Behind a 94 mm wide screw module hangs a belt-drive motor, which needs a housing against dust and hands, with two M12 panel sockets that face the rear. Datums are the module's back and its top. The motor is 42.3 mm square; it reaches from 21 to 81 mm below the top, and at full belt take-up its rear is 47.7 mm behind the back. Separate plates close the housing above and below, each with M3 screws at ±43.5 mm, 6 and 44 mm behind the back; the upper one alone holds it to the module, and the lower one hangs from it. The sockets reach 18 mm in, and their nuts are 14 mm across flats. A beam passes 103 mm below the top, and leads need room above it. Make 40 a year.

The housing is a U that hangs from the plate above and carries the one below, so its side walls must take threads in both ends. I make them 6.5 mm thick, with M3 threads 7 mm deep near the middle of the wall. The rear wall carries only the sockets and is 3 mm.

A 6063 profile gives this shape directly; it is sawn, drilled and tapped. The section is 94 x 51 mm, in line with the module's sides. Its inside depth of 48 mm clears the motor by 0.3 mm at full take-up. A height of 83 mm ends it 2 mm below the motor.

Both sockets sit 31 mm to one side, one above the other and 22 mm apart. There their nuts pass the motor by 1.8 mm, and the bodies have the room beside it. A groove of 4 x 3 mm runs along each side.

The part in CadQuery (millimetres):

```python
"""Motor cover; y runs rearward from the module's back, z up from the cover's lower end, 83 below the module's top.
MOTOR_COVER_Z and the heights in HEAD_SOCKETS count from the module's foot, Z_L below its top."""

import cadquery as cq

PITCH = {3: 0.5, 4: 0.7, 5: 0.8, 6: 1.0, 8: 1.25}  # ISO 261, coarse
CORE = {3: 2.5, 4: 3.3, 5: 4.2, 6: 5.0, 8: 6.8}
POINT = 0.3  # length of a drill's point, in diameters


def grid(u, v, du=0, dv=0):
    return [(du + a * u, dv + b * v) for b in (-1, 1) for a in (-1, 1)]


def mirrored(half):
    """An outline that is symmetric about u = 0, from its right half."""
    return [*half, *[(-u, v) for u, v in reversed(half)]]


SOCKET_THREAD = 12
Z_L = 278
Z_W = 94
Z_WALL = 6.5
GROOVE_W = 4
GROOVE_DEPTH = 3
MOTOR_GROOVE_Y = 28
MOTOR_PORTS = grid(43.5, 19, 0, 25)
MOTOR_COVER_D, MOTOR_COVER_Z, MOTOR_COVER_BACK = 51, 195, 3
HEAD_SOCKETS = [(31, 236), (31, 214)]


def tapped(size, depth):
    """The cutter of a blind tapped hole that runs up from the origin."""
    core, floor = CORE[size], depth + 2 * PITCH[size]
    return (
        cq.Workplane("XZ")
        .polyline([
            (0, 0),
            (size / 2, 0),
            (size / 2, depth),
            (core / 2, depth),
            (core / 2, floor),
            (0, floor + POINT * core),
        ])
        .close()
        .revolve(360, (0, 0), (0, 1))
    )


def grooved_side(middle):
    outer = Z_W / 2
    return [
        (outer, middle + GROOVE_W / 2),
        (outer - GROOVE_DEPTH, middle + GROOVE_W / 2),
        (outer - GROOVE_DEPTH, middle - GROOVE_W / 2),
        (outer, middle - GROOVE_W / 2),
    ]


MOTOR_COVER_SECTION = mirrored([
    (Z_W / 2, MOTOR_COVER_D),
    *grooved_side(MOTOR_GROOVE_Y),
    (Z_W / 2, 0),
    (Z_W / 2 - Z_WALL, 0),
    (Z_W / 2 - Z_WALL, MOTOR_COVER_D - MOTOR_COVER_BACK),
])


def make_motor_cover():
    height = Z_L - MOTOR_COVER_Z
    cover = cq.Workplane("XY").polyline(MOTOR_COVER_SECTION).close().extrude(height)

    lower = tapped(3, 7)
    upper = lower.mirror("XY").translate((0, 0, height))
    for hole in (lower.val(), upper.val()):
        cover = cover.cut(
            cq.Workplane("XY").pushPoints(MOTOR_PORTS).eachpoint(lambda loc: hole.moved(loc))
        )

    sockets = (
        cq.Workplane("XZ", origin=(0, MOTOR_COVER_D, 0))
        .pushPoints([(x, z - MOTOR_COVER_Z) for x, z in HEAD_SOCKETS])
        .circle((SOCKET_THREAD + 0.2) / 2)
        .extrude(MOTOR_COVER_BACK)
    )
    return cover.cut(sockets)


result = make_motor_cover()
```
